One part must turn a piston's 6.25 mm stroke into equal outward travel of three gripper jaws at 120°, with 120 N forward and 104 N back, all of which may fall on one jaw. Taking the front of the wall behind it as datum, where it rests with the jaws closed, it passes a 6 mm hole and a rod seal to meet the piston 11.45 mm behind, where an M3 bolt enters it by 5 mm; in front it moves in an 8.8 mm chamber with three round-ended arm slots 4.4 mm wide that reach radius 11.2 mm, closed by a cover 11.1 mm ahead. The closed jaws begin 2.75 mm ahead of the wall and have T-grooves 2.8 mm wide and 1.3 mm deep with a 1.6 mm neck between lips 1.3 mm thick, leaning inward to the front at 40° to the axis, their floors at radius 9.4 mm where the jaws begin; grease is the only lubricant and 1,500 are made a year.

Rod, hub and arms are one piece, so no joint can spoil the centring. It is turned from 16MnCr5 bar, and the hooks are milled on a tilted indexer. Case-hardening and nickel plating protect the sliding faces.

The chamber sets the thickness: 11.1 less 6.25 of travel and 0.25 of clearance leaves 4.6 mm. Closed, each hook then holds its jaw over 1.85 mm of height, 2.4 mm along the slope. With all 104 N on one jaw the hook pulls 104 / sin 40° = 162 N through a neck 1.4 by 2.4 mm, or 48 MPa.

The hooks are 2.6 mm wide and 1.2 mm thick, with 0.1 mm of play across the wedge because those faces aren't ground after hardening. The 8.7 mm hub and the ground 5.94 mm rod carry side load. A relief 0.7 mm wide lets the grinding wheel run out at the hub, and a tapered rod end spares the seal.

The part in build123d (millimetres):

```python
"""Cam."""

import math
from build123d import *

JAWS = 3
THREAD_PITCH = {2: 0.4, 3: 0.5}
DRILL_POINT = 140
THREAD_MOUTH = 0.15  # chamfer on tapped holes
LEAD_IN = 0.3
EDGE = 0.2
BODY_H = 31
STROKE = 6.25  # 5 at each jaw, after 0.2 is lost in the play of hook and guide
BOSS_Z = 14.2
WALL_Z = 18.9  # the cam's side of the dividing wall
ROD_HOLE_D = 6
ROD_PLAY = 0.06  # 0.025 after anodising and plating
CHAMBER_D = 8.8  # its three lands between the slots guide the cam's hub
PLATE_T = 1
PLATE_Z = BODY_H - PLATE_T
PAD_H = 1.4
PAD_Z = BODY_H + PAD_H
JAW_CLEAR = 0.15  # to the plate and to the slot's floor; only the rails guide
JAW_STEP = PLATE_Z - JAW_CLEAR - PAD_Z  # the part that runs under the plate
WEDGE_ANGLE = 40
WEDGE_RATIO = math.tan(math.radians(WEDGE_ANGLE))
GROOVE_R = 2.5  # where the groove's floor comes out under the plate, jaws closed
GROOVE_W = 2.8
GROOVE_T = 1.3
GROOVE_NECK_W = 1.6
HOOK_PLAY = 0.1  # across the wedge faces, which aren't ground after hardening
HOOK_SIDE_PLAY = 0.2
CAM_D = 20.5  # the hooks end in a point, which drops into the grooves' mouths
CAM_CLEAR = 0.25  # to the plate, jaws open
CAM_H = PLATE_Z - CAM_CLEAR - STROKE - WALL_Z
HUB_PLAY = 0.1  # 0.065 after anodising and plating; hub and rod take the side load of a jaw that meets the work first
CAM_HUB_D = CHAMBER_D - HUB_PLAY
CAM_BLEND_R = 2.1
ARM_W = GROOVE_W - HOOK_SIDE_PLAY
ARM_NECK_W = GROOVE_NECK_W - HOOK_SIDE_PLAY
ARM_GROOVE_W = 1.6
HOOK_T = GROOVE_T - HOOK_PLAY
HOOK_R = GROOVE_R + (PAD_Z + JAW_STEP - WALL_Z) * WEDGE_RATIO  # the groove's floor at the level of the cam's back
ROD_D = ROD_HOLE_D - ROD_PLAY
ROD_RELIEF_D = 5.5
ROD_RELIEF_W = 0.7
ROD_THREAD_DEPTH = 6
ROD_DRILL_DEPTH = 7
PISTON_Z = 5.8
PISTON_POCKET_FLOOR = BOSS_Z - STROKE - PISTON_Z  # lands on the boss when the jaws are open
ROD_SEAT_DEPTH = 0.5
PISTON_ROD_SEAT = PISTON_POCKET_FLOOR - ROD_SEAT_DEPTH
ROD_L = WALL_Z - PISTON_Z - PISTON_ROD_SEAT
BOLT_THREAD = 3


def half_section(*points):
    """A face through (radius, height) points, to be revolved about z."""
    return Plane.XZ * Face(Wire.make_polygon(points))


def tapped_hole(size, thread_depth, drill_depth):
    """What drill and tap take out of a blind hole that goes down from z = 0."""
    major, core = size / 2, (size - THREAD_PITCH[size]) / 2
    point = core / math.tan(math.radians(DRILL_POINT / 2))
    with BuildPart(mode=Mode.PRIVATE) as hole:
        revolve(half_section((0, 0), (major + THREAD_MOUTH, 0), (major, -THREAD_MOUTH), (major, -thread_depth), (core, -thread_depth),
                             (core, -drill_depth), (0, -drill_depth - point)), Axis.Z)
    return hole.part


def wedge_plane(x, z):
    """Square to the wedge, through (x, 0, z): its x runs across the jaw, its y into the jaw, its z along the hook to the rear."""
    slope = math.radians(WEDGE_ANGLE)
    return Plane(origin=(x, 0, z), x_dir=(0, 1, 0), z_dir=(math.sin(slope), 0, -math.cos(slope)))


def cam_outline():
    """The cam seen along its axis: a hub with three arms."""
    with BuildSketch(mode=Mode.PRIVATE) as star:
        Circle(CAM_HUB_D / 2)
        with PolarLocations(CAM_D / 3, JAWS):
            Rectangle(CAM_D / 2, ARM_W)
        fillet([v for v in star.vertices() if Vector(v).length < CAM_HUB_D], CAM_BLEND_R)
        Circle(CAM_D / 2, mode=Mode.INTERSECT)
    return star.sketch


rod, relief = ROD_D / 2, ROD_RELIEF_D / 2
outline = cam_outline()
bolt_hole = tapped_hole(BOLT_THREAD, ROD_THREAD_DEPTH, ROD_DRILL_DEPTH)
with BuildPart() as cam:
    extrude(outline, amount=CAM_H)
    # leads the hub into the chamber and the hooks into their grooves
    chamfer(cam.edges().group_by(Axis.Z)[0], LEAD_IN)
    # each arm is sloped and grooved on both flanks, which leaves the T-hook
    for k in range(JAWS):
        with BuildSketch(Plane(Rot(0, 0, 360 / JAWS * k) * wedge_plane(HOOK_R, 0).location)):
            with Locations((0, -HOOK_PLAY / 2)):
                Rectangle(CAM_HUB_D, CAM_H, align=(Align.CENTER, Align.MIN))
            with Locations(*[(side * (ARM_NECK_W + ARM_W) / 2, -HOOK_PLAY / 2 - HOOK_T) for side in (-1, 1)]):
                Rectangle(ARM_W, ARM_GROOVE_W, align=(Align.CENTER, Align.MAX))
        extrude(amount=CAM_D / 2, both=True, mode=Mode.SUBTRACT)
    # rod, with a grinding relief and a lead-in for the seal
    revolve(half_section((0, 0), (0, -ROD_L), (rod - EDGE, -ROD_L), (rod, LEAD_IN - ROD_L), (rod, -ROD_RELIEF_W), (relief, -ROD_RELIEF_W), (relief, 0)), Axis.Z)
    with Locations(Pos(0, 0, -ROD_L) * Rot(180, 0, 0)):
        add(bolt_hole, mode=Mode.SUBTRACT)

result = cam.part
```
